- Fixed plate from which a drone's camera gimbal hangs on four rubber balls.
- Datum: the gimbal's vertical axis; +x points to the tail.
- Balls: necks for 8 mm holes in a 2 mm panel, at x ±32, y ±32.
- Four M3 standoffs from the landing gear end on its top, at x 5.5 and -33.5, y ±18; screws come from below.
- A 2 mm lead comes down from above and must reach the gimbal's axis, with room to move.
- A second 2 mm lead passes the plate on its tail side, at about x 31, y 10, to the yaw motor below.
- Carries about 0.44 kg, plus landing shocks.
- Open to rain and dust.
- One per drone, 100 a year.

The balls' necks set the thickness at 2 mm. For a flat part with only holes and a contour, laser-cut 6061-T6 is the plain answer, and 0.44 kg hardly loads it.

I start from an 80 mm square with 8 mm corners, which leaves 4 mm of metal round each ball hole. Three sides are then hollowed to 25 mm from the centre to save weight. The hollow toward the tail also lets the second lead by, with only about 1 mm to spare. The gimbal can sway further than that on its balls and rub the lead on the plate, so the hollow's edges are deburred and the lead gets a thin spiral wrap where it passes. The fourth, toward the nose, stays straight: two standoff holes lie 33.5 mm out on that side, and a hollow would cut into the metal that carries them.

A rounded window, 46 x 22 mm, passes the lead down to the gimbal's axis. It is shifted 10 mm toward the nose and runs between the two rows of standoffs, with over 5 mm left beside each hole. The standoff holes are 3.4 mm, so small errors in the landing gear don't strain the plate.

The part in FreeCAD (millimetres):

```python
"""Upper damping plate."""

import math
import FreeCAD as App
import Part
from FreeCAD import Vector

CLEAR = {2.5: 2.9, 3: 3.4, 4: 4.5}  # clearance holes
LEG_X = 157
HANGER_X = 19.5
HANGER_Y = 18
GIMBAL_X = -143
DAMP_T = 2
DAMP_AT = (32, 32)
DAMP_HOLE = 8


def polar(radius, angle):
    return radius * math.cos(math.radians(angle)), radius * math.sin(math.radians(angle))


def circle_of(diameter, count=4, first=45):
    return [polar(diameter / 2, first + 360 * k / count) for k in range(count)]


def corners(x, y):
    return [(x, y), (-x, y), (-x, -y), (x, -y)]


HANGERS = [(-LEG_X + x, y) for x, y in corners(HANGER_X, HANGER_Y)]
DAMP_HOLES = corners(*DAMP_AT)


def upright_edges(shape):
    return [e for e in shape.Edges if e.BoundBox.ZLength > DAMP_T / 2]


def rounded_plate(length, width, radius, x=0):
    """Plate centred on (x, 0) with rounded corners."""
    box = Part.makeBox(length, width, DAMP_T, Vector(x - length / 2, -width / 2, 0))
    return box.makeFillet(radius, upright_edges(box))


def cylinders(radius, places):
    return [Part.makeCylinder(radius, DAMP_T, Vector(x, y, 0)) for x, y in places]


def damping_outline(waist):
    """Four ears round the ball holes, with hollow sides between them."""
    (x, y), ear = DAMP_AT, 8
    outline = rounded_plate(2 * (x + ear), 2 * (y + ear), ear)
    hollows = [place for place in circle_of(2 * (waist + 20), first=0) if place[0] > -waist]
    outline = outline.cut(cylinders(20, hollows))
    tips = [e for e in upright_edges(outline)
            if min(abs(e.CenterOfMass.x), abs(e.CenterOfMass.y)) < x - 1]
    outline = outline.makeFillet(2, tips)
    return outline.cut(cylinders(DAMP_HOLE / 2, DAMP_HOLES))


plate = damping_outline(25)
plate = plate.cut(rounded_plate(46, 22, 10, x=-10))
plate = plate.cut(cylinders(CLEAR[3] / 2, [(x - GIMBAL_X, y) for x, y in HANGERS]))

result = plate
Part.show(result)
```
